- Outer half of a clamp; presses a round switch into a fixed saddle on a gripper's end.
- Datum: switch axis, lying in the saddle's split face.
- Saddle: split face 20 wide across the axis and 19 along it, with half of an 8 mm bore. It is 5 mm thick.
- Behind the saddle, the aluminium housing has M2.5 threads 6.5 mm either side of the axis, 5.3 mm deep.
- Switches measure 7.8 to 8.0 mm and must not slip or be crushed.
- Room outward: 14 mm from the axis. Nothing may catch a cable.
- It also ships closed, with no switch in it.
- Indoor use; 3,000 a year.

A full half-bore would shut before it gripped a 7.8 mm switch. I move the bore's centre 0.3 mm out of the part, so the hollow is only 3.7 mm deep and the shut clamp measures 7.7 mm. Half of the split face is also set back 0.3 mm. The yoke then touches the saddle on one side first, and the screw on the other side still has room to draw.

The block matches the saddle at 20 x 19 mm and is 6 mm thick, which buries the screw heads. Each sits in a 4.8 mm bore on a floor 2.4 mm from the split face. An M2.5 x 12 screw then reaches 12 - 2.4 - 5 = 4.6 mm into the housing.

It is moulded in PA6 with 30 percent glass, which has some spring for the pinch. Four pockets keep the walls even, and everything draws straight out of the mould.

The model, in FreeCAD:

```python
"""Clamp yoke."""

import math
import FreeCAD as App
import Part
from FreeCAD import Vector

CLAMP_W = 20
YOKE_T = 6
CLAMP_R = 0.8
SENSOR_D = 8
CLAMP_SLIT = 0.3
PINCH = 0.3  # the shut bore is so much under size, and still squeezes a switch of 7.8
CLAMP_H = 19
DRAFT = 1
CLAMP_SCREW_Y = 6.5
CLAMP_HOLE_D = 2.8
CLAMP_BORE_D = 4.8
CLAMP_FLOOR = 2.4
CORE_L, CORE_W, CORE_WALL, CORE_R, CORE_PITCH = 3.5, 4.8, 1.7, 0.9, (13.5, 11.6)
SIDES = (1, -1)


def rounded_rectangle(length, width, radius, z):
    x, y = length / 2 - radius, width / 2 - radius
    arcs = []
    for i, (cx, cy) in enumerate([(x, y), (-x, y), (-x, -y), (x, -y)]):
        circle = Part.Circle(Vector(cx, cy, z), Vector(0, 0, 1), radius)
        arcs.append(Part.ArcOfCircle(circle, i * math.pi / 2, (i + 1) * math.pi / 2))
    edges = []
    for i, arc in enumerate(arcs):
        edges.append(Part.LineSegment(arcs[i - 1].EndPoint, arc.StartPoint).toShape())
        edges.append(arc.toShape())
    return Part.Wire(edges)


def drafted_block(length, width, radius, height):
    inset = height * math.tan(math.radians(DRAFT))
    bottom = rounded_rectangle(length, width, radius, 0)
    top = rounded_rectangle(length - 2 * inset, width - 2 * inset, radius - inset, height)
    block = Part.makeLoft([bottom, top], True, True)
    top_edges = [e for e in block.Edges if e.CenterOfMass.z > height - 0.01]
    return block.makeFillet(radius / 2, top_edges)


def clamp_block(thickness, pinch):
    """The split face lies on z = 0 and the switch along Y."""
    clamp = drafted_block(CLAMP_W, CLAMP_H, CLAMP_R, thickness)
    sensor = Part.makeCylinder(SENSOR_D / 2, 2 * CLAMP_H, Vector(0, 0, -CLAMP_H))
    sensor = sensor.rotated(Vector(0, 0, 0), Vector(1, 0, 0), 90)
    clamp = clamp.cut(sensor.translated(Vector(0, 0, -pinch)))
    core = drafted_block(CORE_L, CORE_W, CORE_R, thickness - CORE_WALL)
    for sx in SIDES:  # pockets keep the walls even
        for sy in SIDES:
            clamp = clamp.cut(core.translated(Vector(sx * CORE_PITCH[0] / 2, sy * CORE_PITCH[1] / 2, 0)))
    for side in SIDES:
        clamp = clamp.cut(Part.makeCylinder(CLAMP_HOLE_D / 2, thickness + 2, Vector(side * CLAMP_SCREW_Y, 0, -1)))
    return clamp


yoke = clamp_block(YOKE_T, PINCH)
yoke = yoke.cut(Part.makeBox(CLAMP_W, 2 * CLAMP_H, CLAMP_SLIT, Vector(0, -CLAMP_H, 0)))
for side in SIDES:
    yoke = yoke.cut(Part.makeCone(
        CLAMP_BORE_D / 2,
        CLAMP_BORE_D / 2 + YOKE_T * math.tan(math.radians(DRAFT)),
        YOKE_T,
        Vector(side * CLAMP_SCREW_Y, 0, CLAMP_FLOOR),
    ))

result = yoke.removeSplitter()
Part.show(result)
```
